This cover closes the cable room of a welding robot's turret and is also where the cables leave it.

Datum is the rear lower screw, x forward, z up. The turret offers a flat machined rim with M5 threads at (0, 0), (105, −2), (206, −1), (236, 68), (145, 76) and (48, 79). The rim's outer edge is a line drawn round circles at (−8, −1) and (208, −1), radius 8, and (236, 66) and (49, 76), radius 12. Do not overhang it by more than 1 mm. The opening inside the rim is drawn likewise, round circles at (18, 13), (196, 13), (216, 57) and (56, 65), all radius 8.

The cables pass at (60, 35) through a rubber grommet made for a 40 mm hole in a 3 mm panel. Outside, two M5 screws at (146, 27) and (162, 59) hold cable clips; each may pull 50 N, 35 mm off the face. Spatter lands on it. It comes off for service. 400 a year.

Everything here lies in one plane, so the cover is a flat laser-cut sheet with no bends. The grommet asks for 3 mm. In S235 that also carries the clips. They sit 32 mm apart in height, so each has a strip about 30 mm wide to itself: 50 N × 35 mm over that is 1,750 / 45 = 39 MPa, a sixth of the yield. Steel stands spatter, and a powder coat keeps off rust.

The outline follows the machined rim exactly, so the whole joint bears and nothing stands out to catch a cable. Six 5.5 mm holes take the rim's screws.

The 40 mm hole is left plain for the grommet. The two clip holes are also 5.5 mm and have no thread, as 3 mm of sheet would give an M5 screw under four turns; nuts behind the sheet hold them.

The part in CadQuery (millimetres):

```python
"""Hood cover, drawn where it sits on the turret: the datum screw is at x = -110, z = 233, the rim's face is at y = -146, and outside is toward -y."""

import math
import cadquery as cq

CLEARANCE = {3: 3.4, 4: 4.5, 5: 5.5, 6: 6.6, 8: 9, 10: 11, 12: 13.5, 16: 18}

HOOD_Y, HOOD_TOP = -146, 324
HOOD_RIM = [(-118, 232, 8), (98, 232, 8), (126, 299, 12), (-61, HOOD_TOP - 15, 12)]
COVER_THICK, HOOD_CABLE, HOOD_CABLE_HOLE = 3, (-50, 268), 40
HOOD_HOLES = [(-110, 233), (-5, 231), (96, 232), (126, 301), (35, 309), (-62, 312)]
HOOD_CLIP_HOLES = [(36, 260), (52, 292)]  # welding cable, harness


def outline_arcs(circles):
    """Where the string of an outline meets, tops and leaves each circle."""
    normals = []
    for (u0, v0, r0), (u1, v1, r1) in zip(circles, circles[1:] + circles[:1]):
        normals.append(math.atan2(v1 - v0, u1 - u0) - math.acos((r0 - r1) / math.hypot(u1 - u0, v1 - v0)))
    arcs = []
    for (u, v, r), a, b in zip(circles, normals[-1:] + normals[:-1], normals):
        sweep = (b - a) % math.tau
        arcs.append([(u + r * math.cos(t), v + r * math.sin(t)) for t in (a, a + sweep / 2, b)])
    return arcs


def outline(workplane, circles):
    """The closed outline around the circles, drawn on the workplane."""
    (start, top, end), *others = outline_arcs(circles)
    path = workplane.moveTo(*start).threePointArc(top, end)
    for start, top, end in others:
        path = path.lineTo(*start).threePointArc(top, end)
    return path.close()


cover = (
    outline(cq.Workplane("XZ", origin=(0, HOOD_Y, 0)), HOOD_RIM)
    .pushPoints([HOOD_CABLE])
    .circle(HOOD_CABLE_HOLE / 2)
    .pushPoints(HOOD_HOLES + HOOD_CLIP_HOLES)
    .circle(CLEARANCE[5] / 2)
    .extrude(COVER_THICK)
)

result = cover
```
